Output shaft of an air-driven turning module, driven by one toothed rack and driving a second opposite it. Heights are from the mounting face.

- Racks: module 0.6, 20°, 6 mm wide, centred at 12.5; reference lines 6.3 mm from the axis; 18.85 mm of travel gives 180°
- Rear bearing 10 × 19 × 5 at 3.9 to 8.9, inner ring sliding
- Front bearing 12 × 21 × 5 at 19 to 24, inner ring pressed, resting on a loose ring 3.2 long, bore 12.05
- Circlip 12 × 1, outer face at 26; between it and the front bearing, a 0.8 mm disc and a shim, nominally 0.2 mm, chosen at assembly
- Below the rear bearing: M10 × 0.5 nut at 0.5 to 2.9, and a washer whose 2.6 mm key reaches to 4.2 mm from the axis
- Output: 12 h6 up to 40; key 4 × 4 × 10 centred at 31.7; end bore 5 F8 × 5
- Loads: 350 N sideways at the key; 3.1 N m shock
- 1,000 a year

The 18.85 mm travel for half a turn fixes a 6 mm pitch radius: 20 teeth at module 0.6. Rack lines at 6.3 mm call for a profile shift of 0.5, which also thickens the roots.

The shock puts 3.1/0.006, about 515 N, on the teeth, so I use 16MnCr5: turned, hobbed, case-hardened on the teeth, then ground on the journals. The teeth are 6.6 mm long, 0.3 mm past the racks on each side.

A solid collar for the front bearing would stand in the hob's way. The loose ring rests on the pinion's end face instead, and the hob runs out over an 11 mm neck, just below the 11.1 mm root diameter. Bending there is about 22 MPa under 350 N.

The neck is 2.8 mm long, and the front journal stands 0.455 mm above the tooth roots, so only a hob up to 17 mm across clears the journal. A 25 mm hob needs 3.3 mm, and leaves nicks up to 0.14 mm deep in the journal's first 0.5 mm. The lands between them still centre the loose ring, and the nicks reach only 0.14 mm under the bearing.

The front journal is 12.01 mm for the press fit, the rear one 9.99 mm so its ring slides. A 3 mm keyway at the thread takes the washer's key. A 4 mm bore runs through.

The model, in CadQuery:

```python
"""Pinion shaft."""

from math import acos, cos, pi, radians, sin, tan
import cadquery as cq

HEIGHT = 25
EDGE = 0.3
FRONT_BEARING, REAR_BEARING = (12, 21, 14.9), (10, 19, 12.9)
BEARING_W = 5
BEARING_GRIP, BEARING_SLIP = 0.01, 0.01  # front journal m5, rear seat M6; front seat H7, rear journal g5
DISC_T = 0.8
SHIM_T = 0.2
FRONT_BEARING_TOP = HEIGHT - DISC_T - SHIM_T
FRONT_SEAT = FRONT_BEARING_TOP - BEARING_W
NUT_Z = 0.5
NUT_T = 2.4
TAB_T = 0.3
TAB_KEYWAY_W = 3
TAB_KEYWAY_R = 4
SPACER_T = 0.5
TAB_Z = NUT_Z + NUT_T
SPACER_Z = TAB_Z + TAB_T
SHIM_Z = SPACER_Z + SPACER_T
REAR_BEARING_Z = SHIM_Z + SHIM_T
REAR_SEAT = REAR_BEARING_Z + BEARING_W
MODULE, TEETH, PRESSURE_ANGLE, SHIFT, BACKLASH = 0.6, 20, 20, 0.5, 0.08
PITCH_R, TOOTH_PITCH = MODULE * TEETH / 2, pi * MODULE
RACK_LINE = PITCH_R + SHIFT * MODULE  # from the shaft's axis to the reference line of each rack
TIP_R, ROOT_R = RACK_LINE + MODULE, RACK_LINE - 1.25 * MODULE
SHAFT_D, JOURNAL_D = FRONT_BEARING[0], REAR_BEARING[0]
SHAFT_TOP, SHAFT_CHAMFER, THREAD_CHAMFER = HEIGHT + 15, 0.4, 0.35
SETTING_ROOM = 0.3  # between the rear bearing and the pinion; shoulders, ring, pinion and bearing play take 0.23 of it at most
PINION_Z, PINION_TOP = REAR_SEAT + SETTING_ROOM, 15.8
THREAD_END = SPACER_Z + 0.3
NECK_D, NECK_TOP = 11, FRONT_SEAT - 0.4  # the hob runs out here
SHAFT_BORE, MOUTH_D, MOUTH_DEPTH = 4, 5, 5  # the mouth is 5 F8
CLIP_GROOVE_D, CLIP_GROOVE_W, CLIP_T = 11.5, 1.1, 1  # DIN 471, 12 x 1
CLIP_GROOVE_Z = HEIGHT + CLIP_T - CLIP_GROOVE_W  # the front shim is chosen to hold the circlip against the groove's outer wall
KEY_W, KEY_L, KEY_DEPTH, KEY_Z = 4, 10, 2.5, 31.7  # DIN 6885 A, 4 x 4 x 10
KEYWAY_W, KEYWAY_L = KEY_W - 0.02, KEY_L + 0.1  # P9


def turned(points):
    """A round piece, from the (radius, z) corners of its half section."""
    return cq.Workplane("XZ").polyline(points).close().revolve(360, (0, 0, 0), (0, 1, 0))


def pinion_gaps():
    """The spaces between the pinion's involute teeth; a tooth points along +x."""
    base = PITCH_R * cos(radians(PRESSURE_ANGLE))
    width = TOOTH_PITCH / 2 + BACKLASH - 2 * SHIFT * MODULE * tan(radians(PRESSURE_ANGLE))

    def involute(r):
        return tan(acos(base / r)) - acos(base / r)

    def flank(r, side):
        half = width / 2 / PITCH_R + involute(max(r, base)) - involute(PITCH_R)
        return r * cos(half), side * r * sin(half)

    radii = [base + (TIP_R + 0.1 - base) * k / 4 for k in range(5)]
    gap = (
        cq.Workplane("XY", origin=(0, 0, PINION_Z))
        .moveTo(*flank(radii[0], -1))
        .spline([flank(r, -1) for r in radii[1:]], includeCurrent=True)
        .lineTo(*flank(radii[-1], 1))
        .spline([flank(r, 1) for r in radii[-2::-1]], includeCurrent=True)
        .lineTo(*flank(ROOT_R, 1))
        .lineTo(*flank(ROOT_R, -1))
        .close()
        .extrude(PINION_TOP - PINION_Z)
        .val()
    )
    return (
        cq.Workplane("XY")
        .polarArray(0, 180 / TEETH, 360, TEETH)
        .eachpoint(lambda loc: gap.moved(loc))
    )


r, journal, groove, c = SHAFT_D / 2, JOURNAL_D / 2, CLIP_GROOVE_D / 2, SHAFT_CHAMFER
grip, slip = BEARING_GRIP / 2, BEARING_SLIP / 2
part = turned([
    (SHAFT_BORE / 2, NUT_Z), (journal - THREAD_CHAMFER, NUT_Z), (journal, NUT_Z + THREAD_CHAMFER),
    (journal, THREAD_END), (journal - slip, THREAD_END), (journal - slip, PINION_Z),
    (TIP_R - EDGE, PINION_Z), (TIP_R, PINION_Z + EDGE), (TIP_R, PINION_TOP),
    (NECK_D / 2, PINION_TOP), (NECK_D / 2, NECK_TOP), (r + grip, NECK_TOP),
    (r + grip, CLIP_GROOVE_Z), (groove, CLIP_GROOVE_Z), (groove, HEIGHT + CLIP_T), (r, HEIGHT + CLIP_T),
    (r, SHAFT_TOP - c), (r - c, SHAFT_TOP), (MOUTH_D / 2 + c, SHAFT_TOP), (MOUTH_D / 2, SHAFT_TOP - c),
    (MOUTH_D / 2, SHAFT_TOP - MOUTH_DEPTH), (SHAFT_BORE / 2, SHAFT_TOP - MOUTH_DEPTH),
])
part = part.cut(pinion_gaps())

# Keyways: DIN 6885 for the output flange, and a short one for the tab washer
keyway = (
    cq.Workplane("YZ", origin=(r, 0, KEY_Z))
    .slot2D(KEYWAY_L, KEYWAY_W, 90)
    .extrude(-KEY_DEPTH)
)
tab_keyway = (
    cq.Workplane("YZ", origin=(journal, 0, 0))
    .slot2D(2 * TAB_Z + TAB_KEYWAY_W, TAB_KEYWAY_W, 90)
    .extrude(TAB_KEYWAY_R - journal)
)

result = part.cut(keyway).cut(tab_keyway)
```
